This plate is the base of a small four-rotor drone. Datum: its centre, x forward, y left.

- On top: four arm roots, 41 × 27 mm, centred 70 mm out on the diagonals, each with four M2.5 threads, 32 mm apart along the arm and 20 across.
- Below: two leg brackets with M2.5 threads at x ±12, y ±51.8 and ±75.3.
- A circuit board 4 mm above, on M3 screws from above at x −48 and 21, y ±15, with no room for nuts below.
- Directly below: a battery 48 mm wide, lying along x, held by two 15 mm straps.
- Payload on M2.5 screws at x ±62, y ±28.

A hard landing pushes each leg up with 150 N at y ±111. Each rotor lifts 10 N, 225 mm out. Battery and payload weigh 1.36 kg. The front must be recognisable. Weight counts. We need 3,000 a year.

The landing sizes this plate. At the inner bracket screws the moment is 150 × (111 − 51.8) = 8.9 N m. Between the two 22 mm side holes the strip there is 29 mm wide net, so at 2 mm thick it would see about 460 MPa if it worked alone. 7075-T6 yields at 503 MPa; 6061-T6 would bend.

Every feature is a flat outline or a hole, so the plate is milled from 2 mm sheet, with a 2 mm cutter for the slots, then tapped and anodised. A laser would be quicker, but it leaves fine cracks in the edges of 7075, and the landing would open them. The body is 147 mm square with its corners cut to 181 mm across. Tabs 31 mm wide reach y ±79, because the outer bracket screws lie beyond the square's edge.

The board's four holes are tapped M3, which leaves nothing under the plate to touch the battery. Slots of 16.5 × 2.5 mm at x ±35.5, y ±24.5 bring the straps up at the battery's sides. Windows under the board and arm roots save weight. A small round nib marks the nose.

The part in FreeCAD (millimetres):

```python
"""Lower plate."""

import FreeCAD as App
import Part
from FreeCAD import Vector
from math import cos, radians, sin

ARM_ANGLES = (-45, 45, 135, 225)  # front right, front left, rear left, rear right
M25_CLEAR = 2.9
M3 = 3
PLATE_W, LOWER_T = 147, 2
CORNER_REACH, CORNER_R = 90.5, 3
LOWER_Z = 163
PAYLOAD_HOLES = [Vector(62 * x, 28 * y, 0) for x in (1, -1) for y in (1, -1)]  # outside the battery's width
SIDE_HOLE_D, SIDE_HOLE_PITCH = 22, (49.5, 120)
END_HOLE_D, END_HOLE_AT = 24, 56
POINTER_R, LEG_TAB = 3, (31, 158)
BAY_WINDOW, BAY_WINDOW_X, CLAMP_WINDOW = (40, 64, 10), -4, (24, 19, 4)  # under the board and the clamps
BATTERY_SLOT, BATTERY_SLOT_PITCH = (16.5, 2.5), (71, 49)  # for the battery's two 15 mm straps, which cross the deck clear of pins and plugs
CLAMP_AT = 70
CLAMP_PITCH = (32, 20)
SPLAY = 17
TRACK = 222
SLEEVE_D = 17
SKID_Z = SLEEVE_D / 2
LEG_L = (LOWER_Z - SKID_Z) / cos(radians(SPLAY))
SOCKET_Y = TRACK / 2 - LEG_L * sin(radians(SPLAY))
SOCKET_SCREW_X = 12
SOCKET_SCREW_Y = (-12, 11.5)
BOARD_SCREW_X, BOARD_SCREW_Y = (-48, 21), 15
ORIGIN, Z_AXIS = Vector(0, 0, 0), Vector(0, 0, 1)
CLAMP = App.Placement(Vector(CLAMP_AT, 0, 0), App.Rotation())
SOCKET = App.Placement(Vector(0, SOCKET_Y, 0), App.Rotation())
CLAMPS = [App.Placement(ORIGIN, App.Rotation(Z_AXIS, a)) * CLAMP for a in ARM_ANGLES]
SOCKETS = [App.Placement(ORIGIN, App.Rotation(Z_AXIS, a)) * SOCKET for a in (180, 0)]
CLAMP_SCREWS = [(x * CLAMP_PITCH[0] / 2, y * CLAMP_PITCH[1] / 2) for x in (-1, 1) for y in (1, -1)]
CORNER_SCREWS = [clamp.multVec(Vector(x, y, 0)) for clamp in CLAMPS for x, y in CLAMP_SCREWS]
SOCKET_SCREWS = [(x * SOCKET_SCREW_X, y) for x in (-1, 1) for y in SOCKET_SCREW_Y]
LEG_SCREWS = [socket.multVec(Vector(x, y, 0)) for socket in SOCKETS for x, y in SOCKET_SCREWS]
BOARD_SCREWS = [Vector(x, y * BOARD_SCREW_Y, 0) for x in BOARD_SCREW_X for y in (-1, 1)]


def upright_edges(shape):
    return [e for e in shape.Edges if abs(e.Vertexes[0].Z - e.Vertexes[-1].Z) > LOWER_T / 2]


def block(length, width):
    return Part.makeBox(length, width, LOWER_T, Vector(-length / 2, -width / 2, 0))


def rounded_block(length, width, radius):
    body = block(length, width)
    return body.makeFillet(radius, upright_edges(body))


def slot(length, width):
    r = width / 2
    x = length / 2 - r
    wire = Part.Wire([
        Part.LineSegment(Vector(-x, -r, 0), Vector(x, -r, 0)).toShape(),
        Part.Arc(Vector(x, -r, 0), Vector(x + r, 0, 0), Vector(x, r, 0)).toShape(),
        Part.LineSegment(Vector(x, r, 0), Vector(-x, r, 0)).toShape(),
        Part.Arc(Vector(-x, r, 0), Vector(-x - r, 0, 0), Vector(-x, -r, 0)).toShape(),
    ])
    return Part.Face(wire).extrude(Vector(0, 0, LOWER_T))


def grid(pitch):
    return [Vector(x * pitch[0] / 2, y * pitch[1] / 2, 0) for x in (-1, 1) for y in (-1, 1)]


def plate_outline():
    diamond = block(2 * CORNER_REACH, 2 * CORNER_REACH).rotated(ORIGIN, Z_AXIS, 45)
    outline = block(PLATE_W, PLATE_W).common(diamond)
    return outline.makeFillet(CORNER_R, upright_edges(outline))


nose = Vector(PLATE_W / 2, 0, 0)
pointer = Part.makeCylinder(POINTER_R, LOWER_T, nose).rotated(nose, Z_AXIS, 180)  # marks the nose
plate = plate_outline().fuse([pointer, rounded_block(*LEG_TAB, CORNER_R)]).removeSplitter()

inner_corners = []
for e in upright_edges(plate):
    x, y = abs(e.CenterOfMass.x), abs(e.CenterOfMass.y)
    if abs(max(x, y) - PLATE_W / 2) < 0.01 and min(x, y) < LEG_TAB[0]:
        inner_corners.append(e)
plate = plate.makeFillet(2, inner_corners)

cuts = [Part.makeCylinder(SIDE_HOLE_D / 2, LOWER_T, p) for p in grid(SIDE_HOLE_PITCH)]
cuts += [Part.makeCylinder(END_HOLE_D / 2, LOWER_T, Vector(x * END_HOLE_AT, 0, 0)) for x in (1, -1)]
cuts.append(rounded_block(*BAY_WINDOW).translated(Vector(BAY_WINDOW_X, 0, 0)))
clamp_window = rounded_block(*CLAMP_WINDOW).translated(Vector(CLAMP_AT, 0, 0))
cuts += [clamp_window.rotated(ORIGIN, Z_AXIS, a) for a in ARM_ANGLES]
cuts += [slot(*BATTERY_SLOT).translated(p) for p in grid(BATTERY_SLOT_PITCH)]
cuts += [Part.makeCylinder(M25_CLEAR / 2, LOWER_T, p) for p in CORNER_SCREWS + LEG_SCREWS + PAYLOAD_HOLES]
cuts += [Part.makeCylinder(M3 / 2, LOWER_T, p) for p in BOARD_SCREWS]  # tapped

result = plate.cut(cuts)
Part.show(result)
```
